An oven's overheat cut-out senses through a liquid-filled bulb that lies on the back of a flat heater. The clip must keep the bulb pressed on the heater, or the cut-out trips late.

- Bulb: 4 mm in diameter, 60 mm long. The end that goes in first tapers to 2 mm over its last 4 mm. It is pushed in along its axis by hand after the clip has been fixed, and must come out again for service.
- Heater: two M3 studs, 6 mm long and 24 mm apart. The bulb lies midway between them, square to the line that joins them.
- Room, from the bulb's axis along that line: 21 mm to a thermal fuse on one side, 18 mm to insulation on the other. Above the heater, 26 mm.
- The heater runs at up to 300 °C; the cut-out opens at 305 to 320 °C.
- Quantity: 1,000 a year.

A rigid clip would leave a bulb that is slightly thin lying loose, so this one is a spring saddle. Its crown has the bulb's own 2 mm radius inside, but is formed 0.2 mm too low. The bulb lifts it on the way in and stays pressed on the heater.

Two 45° flanks run down from the crown to flat feet, which lie over the studs; a nut holds one of them. The feet make the clip 34 mm long, inside the room on both sides. Along the bulb it is 24 mm wide. Holes of 4 mm over M3 studs take up errors in their pitch.

At 300 °C carbon spring steel would soon relax. The clip is stainless spring strip 301, 0.5 mm thick. The blank is laser cut, then bent three times on a press brake.

With both feet clamped, the clip is too stiff for the bulb to be pushed in by hand. The nuts' 6 mm washers leave 18 mm of strip free between them. Taken as a flat strip (E = 193,000 MPa, I = 24 × 0.5³ / 12 = 0.25 mm⁴), it needs 192 × 193,000 × 0.25 × 0.2 / 18³ = 320 N to rise by 0.2 mm, and the arch is stiffer still. With friction of 0.3 above and below the bulb, that is a push of 190 N.

So only one foot is clamped, no matter which: the other stud gets no nut or washer. The clip then springs from a washer's edge 9 mm from the bulb's axis, and presses with about 3 × 193,000 × 0.25 × 0.2 / 9³ = 40 N. The push falls to 24 N, and the strip is bent to 360 MPa. The bare stud, in its hole, still keeps the clip from turning.

The part in FreeCAD (millimetres):

```python
"""Bulb clip. Drawn free, a little lower than the bulb, which is pushed under it from behind. The heater's back is z = 0."""

import math
import FreeCAD as App
import Part
from FreeCAD import Vector

WIDE_CLEARANCE = {3: 4, 3.5: 4.5, 4: 5, 5: 6, 6: 7}  # where a folded piece is set true before its screws are tightened
SENSOR_STUD = (3, 6)
SENSOR_HOLES = 24
BULB_D = 4
CLIP_L, CLIP_W, CLIP_T, CLIP_SLOPE, CLIP_PINCH = 34, 24, 0.5, 45, 0.2  # a spring saddle presses the bulb on the heater


def slope(angle):
    return math.tan(math.radians(angle))


def normal(direction):
    """The unit normal to the left of a direction in the XZ plane."""
    return Vector(-direction.z, 0, direction.x).normalize()


def folded(points, t, r=None):
    """The section of a sheet folded along these corners of its middle plane; inside radius r, or one thickness."""
    radius = (r or t) + t / 2
    points = [Vector(x, 0, z) for x, z in points]
    sides, starts, ends = [], [], []
    for offset in (-t / 2, t / 2):
        edges = []
        start = points[0] + normal(points[1] - points[0]) * offset
        starts.append(start)
        for before, corner, after in zip(points, points[1:], points[2:]):
            u = (corner - before).normalize()
            v = (after - corner).normalize()
            centre = corner + (v - u).normalize() * (2 * radius / (u + v).Length)
            side = 1 if normal(u).dot(v) > 0 else -1  # the bend's centre is to the left or to the right
            reach = side * radius - offset
            a, middle, b = [centre - n * reach for n in (normal(u), normal(u + v), normal(v))]
            edges.append(Part.LineSegment(start, a).toShape())
            edges.append(Part.Arc(a, middle, b).toShape())
            start = b
        end = points[-1] + normal(points[-1] - points[-2]) * offset
        edges.append(Part.LineSegment(start, end).toShape())
        ends.append(end)
        sides.append(edges)
    first = Part.LineSegment(starts[1], starts[0]).toShape()
    last = Part.LineSegment(ends[0], ends[1]).toShape()
    return Part.Face(Part.Wire([*sides[0], last, *reversed(sides[1]), first]))


foot = CLIP_T / 2
peak = BULB_D / 2 - CLIP_PINCH + (BULB_D + CLIP_T) / 2 / math.cos(math.radians(CLIP_SLOPE))
half = [((peak - foot) / slope(CLIP_SLOPE), foot), (CLIP_L / 2, foot)]
section = folded([*[(-x, z) for x, z in reversed(half)], (0, peak), *half], CLIP_T, BULB_D / 2)
clip = section.translated(Vector(0, -CLIP_W / 2, 0)).extrude(Vector(0, CLIP_W, 0))
for x in (-SENSOR_HOLES / 2, SENSOR_HOLES / 2):  # a nut goes on one stud only, so that the other foot can rise
    clip = clip.cut(Part.makeCylinder(WIDE_CLEARANCE[SENSOR_STUD[0]] / 2, 3 * CLIP_T, Vector(x, 0, -CLIP_T)))

result = clip
Part.show(result)
```
